The machine gets craned onto trucks and over steps, and it hangs from a single point on its boom.

- Mass to be slung: up to 2.3 t.
- Datum: the boom's pivot, measured along the boom. The hook point is 393 mm ahead of it and 187 mm above the boom's flat steel top face, on the centreline.
- The machine hangs nose-down, so the pull may be nearly square to the boom or lean up to 40° toward the pivot, depending on how far the boom is lowered.
- Crane hooks with a nose up to 45 mm must enter.
- Outdoors. 150 a year.

A single upright plate welded along the boom's centreline does this, laser-cut from 19.05 mm S355. The hole is 50 mm, so a 45 mm hook nose goes in, and the rim round it has a radius of 52 mm. That leaves 27 mm of steel on each side. At 23 kN the net section is 2 × 27 × 19.05 = 1,029 mm², or 22 MPa, which leaves room for a snatched lift.

The foot is 292 mm long and deliberately off centre: 125 mm behind the hole and 167 mm ahead of it. When the pull leans back by 40°, its line meets the boom 157 mm ahead of the hole, still inside the weld. The sides run straight from the foot to the rim, so there is no notch for a crack to start from.

The part in CadQuery (millimetres):

```python
"""Lifting eye, drawn lying flat: x runs ahead along the boom from its pivot, y up from the pivot (the boom's top face is at 291.25), z through the plate from one side."""

import math
import cadquery as cq


def polar(radius, degrees, centre=(0, 0)):
    return centre[0] + radius * math.cos(math.radians(degrees)), centre[1] + radius * math.sin(math.radians(degrees))


T19 = 19.05
BOOM_Z = 196
BASE_TUBE = (152.4, 190.5, 7.94)
BASE_TOP = BOOM_Z + BASE_TUBE[1] / 2
EYE_AT, EYE_ROUND, EYE_HOLE, EYE_X = (393, 478), 52, 50, (268, 560)


def tangent_point(corner, side):
    """Where the line from a corner touches the eye's round: side = 1 anticlockwise of the corner, -1 clockwise."""
    towards = math.degrees(math.atan2(corner[1] - EYE_AT[1], corner[0] - EYE_AT[0]))
    spread = math.degrees(math.acos(EYE_ROUND / math.dist(corner, EYE_AT)))
    return polar(EYE_ROUND, towards + side * spread, EYE_AT)


def make_lifting_eye():
    back, front = (EYE_X[0], BASE_TOP), (EYE_X[1], BASE_TOP)
    return (
        cq.Workplane("XY")
        .moveTo(*back)
        .lineTo(*front)
        .lineTo(*tangent_point(front, 1))
        .threePointArc(polar(EYE_ROUND, 90, EYE_AT), tangent_point(back, -1))
        .close()
        .moveTo(*EYE_AT)
        .circle(EYE_HOLE / 2)
        .extrude(T19)
    )


result = make_lifting_eye()
```
